- Fills the gap between a rover's body and the foot of a tower post, and passes the post's load into the body.
- Gap: 15 mm between two parallel upright faces.
- Post: 30 mm wide slotted profile. An 8.2 mm slot with lips 2.2 mm thick runs down the middle of the face towards the body.
- Two M6 screws cross the gap on the slot's centre line, 130 mm apart. The post reaches 25 mm below the lower one.
- Rocking of the tower puts about 30 N m on each post, in any direction.
- Outdoors. Four per rover, 80 a year.

Two round bushes on the screws would be the smallest answer, but a 12 mm bush would bear on less than 2 mm of thin lip at each side of the slot. One block as wide as the post bears on the full lands instead, about 9 mm on each side.

The block is sawn from 6061-T6 bar, 15 × 30 mm, and cross-drilled twice at 6.6 mm. The bar's own faces are the working faces, so nothing is milled.

It is 170 mm long, 20 mm beyond each screw. Rocking of 30 N m towards or away from the body, over the 130 mm between the screws, is a pull of 230 N, little for an M6, and the long face spreads the opposite push. Rocking along the body puts the same 230 N across each screw. At a friction of 0.15 the faces hold that with a clamping force of about 1.5 kN a screw, and a tightened M6 gives more than twice as much. The lower end stops 5 mm above the post's foot.

CAD program (build123d, mm):

```python
"""Post spacer."""

from build123d import *

CLEAR = {3: 3.4, 4: 4.5, 5: 5.5, 6: 6.6, 10: 11}  # clearance holes
BODY_HALF = 170
PROFILE = 30
POST_X = 200
POST_BOLT_Z, POST_SPACER_T, POST_SPACER_L = (265, 395), POST_X - PROFILE / 2 - BODY_HALF, 170

with BuildPart() as spacer:
    Box(POST_SPACER_T, PROFILE, POST_SPACER_L)
    with BuildSketch(Plane.YZ):
        with GridLocations(0, POST_BOLT_Z[1] - POST_BOLT_Z[0], 1, 2):
            Circle(CLEAR[6] / 2)
    extrude(amount=POST_SPACER_T, both=True, mode=Mode.SUBTRACT)

result = spacer.part
```
